Design the barrel and spout of a lever-worked water pump, 4,000 a year. Heights are from the underside of its mounting flange, on the bore's axis. Below, it must press a seal ring of 76 mm inner and 92 mm outer diameter, 3.8 mm under the flange, inside a 93 mm recess; two 3/8 inch bolts, 44 mm long and 68 mm left and right, enter threads that begin 2 mm below the flange and need 20 mm of grip. A plunger with a 3 inch cup, 78 mm across its free lip, works between 4 and 142.7 mm and must lift out upward. On top, at 245 mm, sits a turning cap with a 150.5 mm bore, 20 mm deep; its 3/8 inch set screw, at 234.5 mm, presses inward with 5.2 kN and must also hold the cap down. Each stroke lifts 0.47 litre, which must fall at least 154 mm in front of the axis.

Barrel, chamber and open trough make one waterway, so I cast them in grey iron on a single core, parted through the spout. The trough's lip is 174 mm from the axis. That swings wide on a lathe, so the finishing is done on a mill.

The bore is 76.2 mm and runs up to about 144.5 mm, just above the cup's highest point. A funnel of 52 mm radius leads the cup back in, and the 96 mm mouth lets it out.

The spigot is 3.8 mm long and 92.5 mm across, so it centres in the recess and covers the seal ring. The ears are 18 mm thick, so the bolts reach about 24 mm past the start of their threads, enough for the 20 mm of grip.

The rim is 150 mm across. A 14 degree undercut behind the set screw turns its push into a downward pull on the cap, and 22 to 25 mm of iron backs it.

The model, in FreeCAD:

```python
"""Body."""

import FreeCAD as App
import Part
from FreeCAD import Vector
from math import copysign, radians, sin, sqrt, tan

IN = 25.4
DRAFT, STOCK = 2, 2  # of the sand castings: degrees, and mm on a machined face
BOLT_HOLE = 10.5
BOLT_X = 68
EAR_R = 11
RECESS_D = 93
RECESS = 5
LEATHER, SQUEEZE = 4, 0.8  # drawn at full thickness, into what squeezes them
BORE = 3 * IN  # for a stock 3 inch cup leather
BARREL_R, FLANGE_R, FLANGE_H = 47.5, 57, 18
SEAM = 2  # open at the ears too: the bolts, at 8 N m, clamp the leather and can follow it as it sets
SPIGOT_R, SPIGOT_H = RECESS_D / 2 - 0.25, SEAM + RECESS - LEATHER + SQUEEZE  # stands on the leather's ring
EAR_SEAT_X, EAR_SEAT_R = 87, 31.5  # milled seats under the bolt heads
CHAMBER_Z, CHAMBER_R0, CHAMBER_R1, LEDGE_R, LEDGE_Z, LEDGE_T = 150, 66, 75, 82, 224, 5
CHAMBER_WALL, FLOOR_Z, FUNNEL_R, FUNNEL_Z = 5, 156, 52, 143  # the funnel leads the plunger into the bore
RIM_R, RIM_IN_R, RIM_Z = 75, 48, 245  # thick, to bear the set screw's 10 N m and a heavy hand on the spanner
RIM_CHAMFER = 10  # clears the cap's dish
DOVETAIL, DOVETAIL_Z, RIM_LAND = 14, LEDGE_Z + 5, 1.5  # on this undercut the set screw draws the cap down
RIM_ROOT_R = RIM_R - (RIM_Z - RIM_LAND - DOVETAIL_Z) * tan(radians(DOVETAIL))
SPOUT_HALF, SPOUT_FLARE, SPOUT_WALL, SPOUT_EDGE, SPOUT_BLEND = 29, 5, 6, 4, 12
SPOUT_SIDE = [(-73, 232), (-93, 204, 38), (-166, 197, 32), (-169, 151, 12), (-176, 140, 6),
              (-166, 131.5, 6), (-151, 147, 30), (-60, CHAMBER_Z - 1, 200)]  # y, z, radius
SPOUT_FLOOR = [(-185, 136), (-153, 153, 50), (-30, FLOOR_Z + 0.5)]

O, X, Y, Z = Vector(0, 0, 0), Vector(1, 0, 0), Vector(0, 1, 0), Vector(0, 0, 1)
SPOUT_TURN = -80  # puts the seam edge of a turned solid where the spout opens


def outline(u_axis, v_axis, *corners):
    """A closed wire through corners (u, v) or (u, v, radius)."""
    points = [u_axis * c[0] + v_axis * c[1] for c in corners]
    count = len(points)
    bends = []
    for i, corner in enumerate(corners):
        p = points[i]
        if len(corner) == 2:
            bends.append([p])
            continue
        radius = corner[2]
        back = (points[i - 1] - p).normalize()
        ahead = (points[(i + 1) % count] - p).normalize()
        half = back.getAngle(ahead) / 2
        length = radius / tan(half)
        middle = p + (back + ahead).normalize() * (radius / sin(half) - radius)
        bends.append([p + back * length, middle, p + ahead * length])
    edges = []
    for i, bend in enumerate(bends):
        if len(bend) == 3:
            edges.append(Part.Arc(*bend).toShape())
        edges.append(Part.LineSegment(bend[-1], bends[(i + 1) % count][0]).toShape())
    return Part.Wire(edges)


def inset(distance, *corners):
    """Anticlockwise corners (u, v) or (u, v, radius), with the outline moved inward."""
    moved = []
    for i, (u, v, *radius) in enumerate(corners):
        u0, v0 = corners[i - 1][:2]
        u1, v1 = corners[(i + 1) % len(corners)][:2]
        n0 = Vector(v0 - v, u - u0, 0).normalize()
        n1 = Vector(v - v1, u1 - u, 0).normalize()
        shift = (n0 + n1) * (distance / (1 + n0.dot(n1)))
        change = -copysign(distance, n0.cross(n1).z)
        moved.append((u + shift.x, v + shift.y, *(r + change for r in radius)))
    return moved


def turned(*corners):
    """A solid of revolution about Z through corners (r, z) or (r, z, radius)."""
    return Part.Face(outline(X, Z, *corners)).revolve(O, Z, 360)


def nearest(shapes, point):
    return min(shapes, key=lambda s: s.CenterOfMass.distanceToPoint(point))


def chamber_r(z):
    return CHAMBER_R0 + (CHAMBER_R1 - CHAMBER_R0) * (z - CHAMBER_Z) / (LEDGE_Z - CHAMBER_Z)


def spout_bar(half):
    """The spout's section, wider at the top, run out toward the front."""
    z0, z1 = CHAMBER_Z - 25, LEDGE_Z + 15
    w0, w1 = (half + (z - CHAMBER_Z) * tan(radians(SPOUT_FLARE)) for z in (z0, z1))
    section = outline(X, Z, (-w0, z0), (w0, z0), (w1, z1), (-w1, z1))
    return Part.Face(section).extrude(Vector(0, -200, 0))


def chamber_and_spout():
    z0, z1 = CHAMBER_Z - 25, LEDGE_Z + 15
    corners = [*SPOUT_SIDE, (100, CHAMBER_Z - 1), (100, SPOUT_SIDE[0][1])]
    narrowed = inset(90 * tan(radians(DRAFT)), *corners)
    side = Part.makeLoft(
        [outline(Y, Z, *corners), outline(Y, Z, *narrowed).translated(Vector(90, 0, 0))], True, True
    )
    above = Part.makeBox(400, 400, 50, Vector(-200, -200, LEDGE_Z - 1))
    head = (
        turned((0, z0), (chamber_r(z0), z0), (chamber_r(z1), z1), (0, z1))
        .rotated(O, Z, 90)
        .fuse(spout_bar(SPOUT_HALF))
        .removeSplitter()
    )
    corner = nearest(head.Edges, Vector(SPOUT_HALF + 3, -63, (z0 + z1) / 2))
    head = head.makeFillet(SPOUT_BLEND, [corner])
    head = head.common(side).cut(above)
    cheek = nearest(head.Faces, Vector(SPOUT_HALF + 3, -120, CHAMBER_Z + 25))
    front = min(cheek.Edges, key=lambda e: e.CenterOfMass.y)
    head = head.makeFillet(SPOUT_EDGE, [front])
    return head.fuse(head.mirror(O, X))


def body_outside():
    """Flange, barrel, chamber and spout as cast, still solid, up to the ledge."""
    lean = (FLANGE_R - EAR_R) / BOLT_X
    x, y = FLANGE_R / lean, FLANGE_R / sqrt(1 - lean**2)
    plan = outline(X, Y, (0, -y, FLANGE_R), (x, 0, EAR_R), (0, y, FLANGE_R), (-x, 0, EAR_R))
    flange = Part.Face(plan).extrude(Vector(0, 0, 2 * FLANGE_H)).common(
        turned((0, 0), (x, 0), (x, FLANGE_H + 1), (0, FLANGE_H + 5)).rotated(O, Z, 90)
    )
    top_edges = [e for e in flange.Edges if all(FLANGE_H < v.Z < FLANGE_H + 4 for v in e.Vertexes)]
    flange = flange.makeFillet(4, top_edges)
    barrel = turned((0, 5), (BARREL_R + 7, 5), (BARREL_R + 7, FLANGE_H + 1), (BARREL_R, FLANGE_H + 4, 6),
                    (BARREL_R, CHAMBER_Z - 5, 8), (BARREL_R + 11, CHAMBER_Z + 2), (0, CHAMBER_Z + 2))
    ledge = turned((0, LEDGE_Z - 12), (CHAMBER_R1 - 3, LEDGE_Z - 12), (CHAMBER_R1, LEDGE_Z - LEDGE_T - 1, 3),
                   (LEDGE_R, LEDGE_Z - LEDGE_T + 1, 3), (LEDGE_R, LEDGE_Z), (0, LEDGE_Z))
    return flange.fuse(barrel).fuse(chamber_and_spout()).fuse(ledge.rotated(O, Z, SPOUT_TURN))


def body_hollow():
    """Barrel, chamber and trough as cored."""
    r = BORE / 2 - STOCK
    trough = outline(Y, Z, *SPOUT_FLOOR, (-30, LEDGE_Z + 1), (-185, LEDGE_Z + 1))
    room = spout_bar(SPOUT_HALF - SPOUT_WALL).common(
        Part.Face(trough.translated(Vector(-40, 0, 0))).extrude(Vector(80, 0, 0))
    )
    for side in (1, -1):
        wall = min(room.Faces, key=lambda f: side * f.CenterOfMass.x)
        room = room.makeFillet(3, [e for e in wall.Edges if e.BoundBox.YLength > 1])
    core = turned(
        (0, 0), (r, 0), (r, FUNNEL_Z), (FUNNEL_R, FLOOR_Z - 0.5), (CHAMBER_R0 - CHAMBER_WALL, FLOOR_Z, 4),
        (chamber_r(LEDGE_Z - 14) - CHAMBER_WALL, LEDGE_Z - 14, 6), (RIM_IN_R, LEDGE_Z),
        (RIM_IN_R, RIM_Z - RIM_CHAMFER), (RIM_IN_R + RIM_CHAMFER, RIM_Z), (0, RIM_Z))
    return room.fuse(core.rotated(O, Z, SPOUT_TURN))


rim = turned((0, LEDGE_Z), (RIM_R, LEDGE_Z), (RIM_R, DOVETAIL_Z), (RIM_ROOT_R, DOVETAIL_Z), (RIM_R, RIM_Z - RIM_LAND),
             (RIM_R, RIM_Z), (0, RIM_Z))
spigot = Part.makeCylinder(SPIGOT_R, SPIGOT_H, Vector(0, 0, -SPIGOT_H))
bore = Part.makeCylinder(BORE / 2, SPIGOT_H + FLOOR_Z, Vector(0, 0, -SPIGOT_H))
bolt_holes = [Part.makeCylinder(BOLT_HOLE / 2, 2 * FLANGE_H, Vector(x, 0, 0)) for x in (-BOLT_X, BOLT_X)]
ear_seats = [Part.makeCylinder(EAR_SEAT_R, 6, Vector(x, 0, FLANGE_H)) for x in (-EAR_SEAT_X, EAR_SEAT_X)]

result = body_outside().fuse(rim).fuse(spigot).cut(body_hollow())
for tool in [bore, *bolt_holes, *ear_seats]:
    result = result.cut(tool)
result = result.removeSplitter()
Part.show(result)
```
